Design the cap that closes the round end of a robot's shoulder, where a motor sticks out sideways. Take the shoulder's end face as zero and the motor's axis as centre.

The face is a ring, 200 mm inside and 236 mm outside, with six M5 threads on a 218 mm circle, starting at 30°. A gasket in between is 0.8 mm thick when squeezed. The motor is 130 mm square with its corners cut to 167 mm across, and ends at 89 mm. A smaller end cap of 76 × 48 mm goes on to 117 mm. Its leads leave the side of that cap at a height of 103 mm and bend back beside the motor, within 85 mm of the axis at a height of 70 mm and about 96 mm at the face.

The cap is hosed down, must not collect dust or snag clothing, and comes off to change the motor. Quantity: 1,000 a year.

I make this a domed aluminium casting from a steel mould. Every wall narrows toward the crown, so the mould opens straight and needs no slides. Water and dust run off the dome itself.

The rim is 234 mm across, just inside the shoulder's edge. The dome rises steeply first and then rolls over into a flat crown 144 mm across and 126 mm high. The steep start matters for the room inside: at the motor's shoulder the inner radius is still about 97 mm against the motor's 83.5. With a 4 mm crown, 5 mm stays free above the end cap.

The screws sit in six pockets cast into the dome, 11 mm wide and open outward, so no flange sticks out to snag on. Left open, the pockets on the upper side would collect dust: they are troughs about 13 mm deep, and their floors fall by only 2° toward the crown. So each of the six gets a soft rubber plug, pressed in once the screws are tight, that grips the 8.5 mm screw head and fills the pocket flush with the dome. The plug is 84 mm long and moulded 0.5 mm too wide, and a pocket that flared outward would squeeze it out again. Mine narrow instead, from 11 mm round the head to 9 mm at the dome's surface, and hold it. The narrowing fades out 58 mm above the shoulder's face; beyond that the pocket is a shallow groove that does flare. So the plug's last 33 mm are moulded without the extra width and stuck down with a dab of silicone. The mould still opens straight. To change the motor, each plug is peeled out from its shallow end near the crown. Under each head 6.2 mm of metal is left to press on the gasket. After casting, the rim is faced and the holes are drilled.

The part in CadQuery (millimetres):

```python
"""Motor 2 cover."""

import math
import cadquery as cq

CLEARANCE = 5.5
COVER_STOCK = 2
DRAFT = 2
RIM_WIDTH = 16
COVER_GRIP = 7
GASKET_GAP = 0.8

RIM, CROWN, HEIGHT, WALL = 117, 72, 126, 4
SCREW_ANGLES = [30 + 60 * k for k in range(6)]
SCREW_RADIUS = RIM - RIM_WIDTH / 2


def dome(rim, crown, z0, z1):
    """A cushion that rises steeply from its rim and rolls over into its flat crown."""
    wires = []
    for k in range(7):
        t = k / 6
        inward, rise = 0.24 * t * (1 - t) + t * t, 1.7 * t * (1 - t) + t * t
        wires.append(cq.Wire.makeCircle(
            rim + (crown - rim) * inward,
            cq.Vector(0, 0, z0 + (z1 - z0) * rise),
            cq.Vector(0, 0, 1),
        ))
    return cq.Workplane(obj=cq.Solid.makeLoft(wires))


def hull(r, z):
    """The outline round a screw's circle and a smaller one 30 further out: arcs and tangents."""
    x0, x1, r1 = SCREW_RADIUS, SCREW_RADIUS + 30, r - 4
    c = 4 / 30
    s = math.sqrt(1 - c * c)
    return (
        cq.Workplane("XY", origin=(0, 0, z))
        .moveTo(x0 + r * c, r * s)
        .threePointArc((x0 - r, 0), (x0 + r * c, -r * s))
        .lineTo(x1 + r1 * c, -r1 * s)
        .threePointArc((x1 + r1, 0), (x1 + r1 * c, r1 * s))
        .close()
        .val()
    )


def scallop(r, z0, z1):
    """A cast pocket for a screw head that opens outward and upward. It narrows outward, to hold the soft rubber plug that keeps dust out."""
    growth = (z1 - z0) * math.tan(math.radians(DRAFT))
    return cq.Workplane(obj=cq.Solid.makeLoft([hull(r, z0), hull(r + growth, z1)], True))


# A domed cover as cast: its outside, with a scallop for each screw, and the room under it.
outside = dome(RIM, CROWN, GASKET_GAP - COVER_STOCK, HEIGHT)
room = dome(RIM - WALL, CROWN - WALL / 2, -COVER_STOCK, HEIGHT - WALL)
pocket = scallop(5.5, COVER_GRIP, HEIGHT + 1)
pocket_wall = scallop(5.5 + WALL, -COVER_STOCK - 1, HEIGHT)
for angle in SCREW_ANGLES:
    outside = outside.cut(pocket.rotate((0, 0, 0), (0, 0, 1), angle))
    room = room.cut(pocket_wall.rotate((0, 0, 0), (0, 0, 1), angle))

# Hollows the cover, faces its rim and drills it.
stock = (
    cq.Workplane("XY", origin=(0, 0, GASKET_GAP))
    .rect(3 * RIM, 3 * RIM)
    .extrude(-10)
)
holes = (
    cq.Workplane("XY", origin=(0, 0, -1))
    .polarArray(SCREW_RADIUS, 30, 360, 6)
    .circle(CLEARANCE / 2)
    .extrude(COVER_GRIP + 2)
)
result = outside.cut(room).cut(stock).cut(holes)
```
